The fastest compound gear in a micro servo is yours: about 5,400 rpm free, 6 mN m at stall. It spins on a fixed 1 mm hardened pin, above a nylon thrust pad. Take the pad as height 0.

On one side, 5.55 mm away, stands the brass motor pinion: 7 teeth, module 0.3, shift +0.4, tip 2.85 mm, from −0.05 to 2.15. On the other side, 6.0 mm away, you drive a 38-tooth wheel in glass-filled nylon: module 0.25, shift −0.5, tip 9.9 mm, from 1.15 to 2.25. All teeth are 25°.

The gear sits in a well of 4.9 mm radius whose floor is at −0.15. The next gear on the pin starts at 2.55 and rests on yours. Grease is applied at assembly. Quantity: 200,000 a year.

Speed matters more than strength here. The wheel's tooth force is only 6 / 4.5 = 1.3 N and the pinion's about 6 / 1.25 = 5 N, so unfilled acetal is enough. It runs smoothly on the steel pin, the brass pinion and the glass-filled wheel.

The centres call for a 30-tooth wheel and a 10-tooth pinion, moulded as one. The wheel is 9.4 mm across and only 0.8 mm thick, which leaves 0.3 mm under the wheel that the pinion drives. The pinion carries on to a total height of 2.45 mm, past that wheel's full face, and its end supports the next gear.

The bore is 1.03 mm, with 0.50 mm of rim below the pinion's roots. End play is 0.05 mm at each end.

The well's floor passes 0.2 mm below the wheel. Three moulding gates are therefore set in wells 0.35 mm deep, where their stubs can't drag.

The model, in FreeCAD:

```python
"""First gear. z = 0 is the wheel's underside, 0.05 above the thrust pad. WELL_FLOOR and the levels built on it are taken from the servo's underside."""

import math
import FreeCAD as App
import Part
from FreeCAD import Vector

LEAD_IN = 0.2


class Stage:
    def __init__(self, module, pinion, wheel, shift, pinion_d, wheel_d, face):
        self.module = module
        self.pinion = pinion
        self.wheel = wheel
        self.shift = shift
        self.pinion_d = pinion_d
        self.wheel_d = wheel_d
        self.face = face


STAGES = [
    Stage(0.3, 7, 30, 0.4, 2.85, 9.4, 0.8),
    Stage(0.25, 10, 38, 0.5, 3.2, 9.9, 1.1),
    Stage(0.25, 11, 37, 0.35, 3.42, 9.6, 2),  # eleven teeth leave a rim round that pinion's bore
    Stage(0.4, 7, 23, 0.3, 3.76, 9.76, 4.4),
]
PRESSURE_ANGLE = 25  # for broad roots
ROOT_CLEARANCE, THINNING = 0.15, 0.05  # modules
PINION_ROUND, WHEEL_ROUND = 0.35, 0.45  # modules: height of the round root
BORE_PLAY, END_PLAY, WHEEL_GAP = 0.03, 0.05, 0.3  # the bore is precision moulded, to 0.01
GATES, GATE_X, GATE_WELL_D, GATE_WELL = 3, 2.4, 1.4, 0.35  # wells that sink the gates' stubs below a wheel's face
PIN_D = 1
WELL_FLOOR = 15.1
WELL_GAP = 0.2


def centres(stage):
    return stage.module * (stage.pinion + stage.wheel) / 2


FIRST_Z = WELL_FLOOR + WELL_GAP
SECOND_Z = FIRST_Z + STAGES[0].face + WHEEL_GAP
THIRD_Z = SECOND_Z + STAGES[1].face + WHEEL_GAP
OUTPUT_Z = THIRD_Z + STAGES[2].face + WHEEL_GAP
TRAIN_TOP = OUTPUT_Z + STAGES[3].face
GEAR_HEIGHTS = [THIRD_Z - END_PLAY - FIRST_Z, OUTPUT_Z - END_PLAY - SECOND_Z, TRAIN_TOP - THIRD_Z]  # of the compound gears
PINION_TURNS = [0.5, 0, 0.5]  # pitches by which their pinions stand turned, so that all teeth are in mesh


def polar(radius, angle, z=0):
    return Vector(radius * math.cos(angle), radius * math.sin(angle), z)


def involute_teeth(module, count, shift, tip, mate_reach, rounding, turn, z):
    """A spur gear's section with rounded roots; the first tooth points along x, turned on by that part of a pitch."""
    pressure = math.radians(PRESSURE_ANGLE)
    base = module * count / 2 * math.cos(pressure)
    root = mate_reach - module * ROOT_CLEARANCE
    foot, step = root + module * rounding, 2 * math.pi / count

    def half_tooth(radius):
        roll = math.acos(min(base / radius, 1))
        return (math.pi / 2 + 2 * shift * math.tan(pressure) - THINNING) / count + math.tan(pressure) - pressure - math.tan(roll) + roll

    def spline(points):
        curve = Part.BSplineCurve()
        curve.interpolate(points)
        return curve.toShape()

    radii = [foot + (tip - foot) * k / 6 for k in range(7)]
    edges = []
    for tooth in range(count):
        middle = (tooth + turn) * step
        rising = [polar(r, middle - half_tooth(r), z) for r in radii]
        falling = [polar(r, middle + half_tooth(r), z) for r in reversed(radii)]
        edges.append(spline(rising))
        edges.append(Part.Arc(rising[-1], polar(tip, middle, z), falling[0]).toShape())
        edges.append(spline(falling))
        edges.append(Part.Arc(falling[-1], polar(root, middle + step / 2, z), polar(foot, middle + step - half_tooth(foot), z)).toShape())
    return Part.Face(Part.Wire(edges))


def pinion_teeth(stage, turn, z=0):
    return involute_teeth(stage.module, stage.pinion, stage.shift, stage.pinion_d / 2, centres(stage) - stage.wheel_d / 2, PINION_ROUND, turn, z)


def wheel_teeth(stage, turn):
    return involute_teeth(stage.module, stage.wheel, -stage.shift, stage.wheel_d / 2, centres(stage) - stage.pinion_d / 2, WHEEL_ROUND, turn, 0)


def rim(part, z, radius, x=0, y=0):
    """The circular edge of that radius about an upright axis."""
    return [
        e for e in part.Edges
        if isinstance(e.Curve, Part.Circle) and (e.Curve.Center - Vector(x, y, z)).Length < 0.01 and abs(e.Curve.Radius - radius) < 0.015
    ]


k = 0
shaft = PIN_D

face = STAGES[k].face
wheel = wheel_teeth(STAGES[k], 0).extrude(Vector(0, 0, face))
pinion = pinion_teeth(STAGES[k + 1], PINION_TURNS[k], face).extrude(Vector(0, 0, GEAR_HEIGHTS[k] - face))
gear = wheel.fuse(pinion).removeSplitter()
gear = gear.cut(Part.makeCylinder((shaft + BORE_PLAY) / 2, GEAR_HEIGHTS[k]))
gear = gear.makeChamfer(LEAD_IN / 2, rim(gear, 0, (shaft + BORE_PLAY) / 2))
for gate in range(GATES):
    gear = gear.cut(Part.makeCone(GATE_WELL_D / 2, GATE_WELL_D / 2 - LEAD_IN, GATE_WELL, polar(GATE_X, 2 * math.pi * gate / GATES)))

result = gear
Part.show(result)
```
